The spiral of flails on a mower's rotor leaves a couple of 0.052 kg m², which two of these weights must cancel from opposite sides of the two ends of its 114.3 mm tube, and they must also let a balancing machine correct each rotor to grade G16. Each weight may lie between 572 and 604 mm from the rotor's middle, and has to stay clear of the last flail, which sweeps 75 degrees to either side of the point opposite. The rotor turns at 2,795 rpm among stones and wet grass, and 400 weights are needed a year.

Each weight should start slightly too heavy, so that balancing only ever means drilling. I laser-cut an arc from 20 mm S355 plate and weld it to the tube.

It spans 118 degrees, from the tube's surface to a radius of 91 mm, which keeps it far from the opposite flail. It weighs 0.81 kg with its centre 63 mm from the axis. With the two weights' middles 1,164 mm apart, the blanks give 0.81 × 0.063 × 1.164 = 0.059 kg m².

Five 16 mm holes in the end face, each nominally 10 mm deep, bring that down to 0.053. The machine's reading sets each real depth: shallower leaves more, deeper takes more. Spaced 23 degrees apart, they also let the correction shift round the rotor.

The part in CadQuery (millimetres):

```python
"""Balance weight. The double helix leaves a couple of 0.052 kg m2; two of these, opposite at the tube's ends, cancel it.
The rotor is then spun with its flails and balanced in these two planes to grade G16: each hole is drilled more or less deep, as the machine reads.
Z is the rotor's axis; z = 0 is the weight's inner face, 572 from the rotor's middle, and the drilled face looks outward."""

import math
import cadquery as cq

TUBE_D = 114.3
WEIGHT_T = 20
WEIGHT_R = 91
WEIGHT_ARC = 118
TRIM_HOLES, TRIM_HOLE_D, TRIM_HOLE_DEPTH, TRIM_HOLE_R, TRIM_HOLE_STEP = 5, 16, 10, 74, 23


def polar(r, angle):
    return r * math.cos(math.radians(angle)), r * math.sin(math.radians(angle))


TRIM_HOLES_AT = [polar(TRIM_HOLE_R, (k - (TRIM_HOLES - 1) / 2) * TRIM_HOLE_STEP) for k in range(TRIM_HOLES)]


def weight_blank():
    return (
        cq.Workplane("XY")
        .moveTo(*polar(TUBE_D / 2, -WEIGHT_ARC / 2))
        .lineTo(*polar(WEIGHT_R, -WEIGHT_ARC / 2))
        .threePointArc((WEIGHT_R, 0), polar(WEIGHT_R, WEIGHT_ARC / 2))
        .lineTo(*polar(TUBE_D / 2, WEIGHT_ARC / 2))
        .threePointArc((TUBE_D / 2, 0), polar(TUBE_D / 2, -WEIGHT_ARC / 2))
        .close()
        .extrude(WEIGHT_T)
    )


result = (
    weight_blank()
    .faces(">Z")
    .workplane(origin=(0, 0, WEIGHT_T))
    .pushPoints(TRIM_HOLES_AT)
    .hole(TRIM_HOLE_D, TRIM_HOLE_DEPTH)
)
```
